Two steel uprights, tubes 70 mm deep and 40 wide with 3 mm walls, stand on a driverless truck with 632 mm between their inner faces. Join them at the top, flush with their ends, and carry the sensor post there.

The post has a 90 mm square foot with a 22 mm cable hole. It stands on the centre line, with the hole's middle 48 mm behind the uprights' front faces. Somebody will hold on to that post: reckon with 300 N, 250 mm above the beam's middle.

Four leads, each 5 mm thick, come from a control box 5 mm behind the uprights. They leave it through a 22 mm hole on the centre line, 20 mm below the uprights' tops, and must get up into the post without showing. Indoor use, 200 beams a year.

Leads that must not show suggest a hollow beam, and a closed section also resists twist. I take the uprights' own section, 70 x 40 x 3 mm in S235, lying flat. It then ends flush with them at front, back and top, and the shop stocks one tube fewer.

Lying flat, it is 40 mm high, which puts the middle of its rear face 20 mm below the top, right opposite the box's cable hole. One 22 mm hole goes there. A second one in the top face, 13 mm behind the beam's middle, meets the hole in the post's foot. Four 5 mm leads pass both with ease.

A pull on the post twists the beam with 75 N m, half of it toward each end: 37,500/(2 × 67 × 37 × 3) = 2.5 MPa away from the holes. The tube is sawn square to 632 mm and drilled, ready to weld between the uprights.

The part in build123d (millimetres):

```python
"""Top beam, about its own middle: x to the rear, y along the beam, z up.

The uprights' front faces lie at x = -35 and their tops at z = 20. BULK_X, POST_X and UPRIGHT_X are places along the truck; only their differences count here.
"""

from build123d import *

BOX_TUBE = (70, 40, 3)  # the section of uprights and top beam
FRAME_Y = 356
BULK_X = 311
BULK_T = 6
BULK_BACK = BULK_X + BULK_T
POST_X = 365
UPRIGHT_X = BULK_BACK + BOX_TUBE[0] / 2
HEAD_WAY = 22
BEAM_L = 2 * (FRAME_Y - BOX_TUBE[1])


def drum(d, axis, start, end, *places, mode=Mode.ADD):
    """Adds cylinders along an axis to the open part; a place gives the two other coordinates."""
    k = "xyz".index(axis)
    with Locations(*[(*p[:k], (start + end) / 2, *p[k:]) for p in places or [(0, 0)]]):
        Cylinder(d / 2, abs(end - start), rotation=[(0, 90, 0), (90, 0, 0), (0, 0, 0)][k], mode=mode)


def bore(d, axis, start, end, *places):
    drum(d, axis, start, end, *places, mode=Mode.SUBTRACT)


def tube(section, start, end, plane):
    """Adds a length of rectangular tube (wide, high, wall) along the plane's normal to the open part."""
    wide, high, wall = section
    with BuildSketch(plane.offset(start)) as sketch:
        RectangleRounded(wide, high, 2 * wall)
        RectangleRounded(wide - 2 * wall, high - 2 * wall, wall, mode=Mode.SUBTRACT)
    extrude(sketch.sketch, end - start, dir=plane.z_dir)


with BuildPart() as beam:
    tube(BOX_TUBE, -BEAM_L / 2, BEAM_L / 2, Plane.XZ)
    bore(HEAD_WAY, "x", 20, BOX_TUBE[0])
    bore(HEAD_WAY, "z", 10, BOX_TUBE[1], (POST_X - UPRIGHT_X, 0))

result = beam.part
```
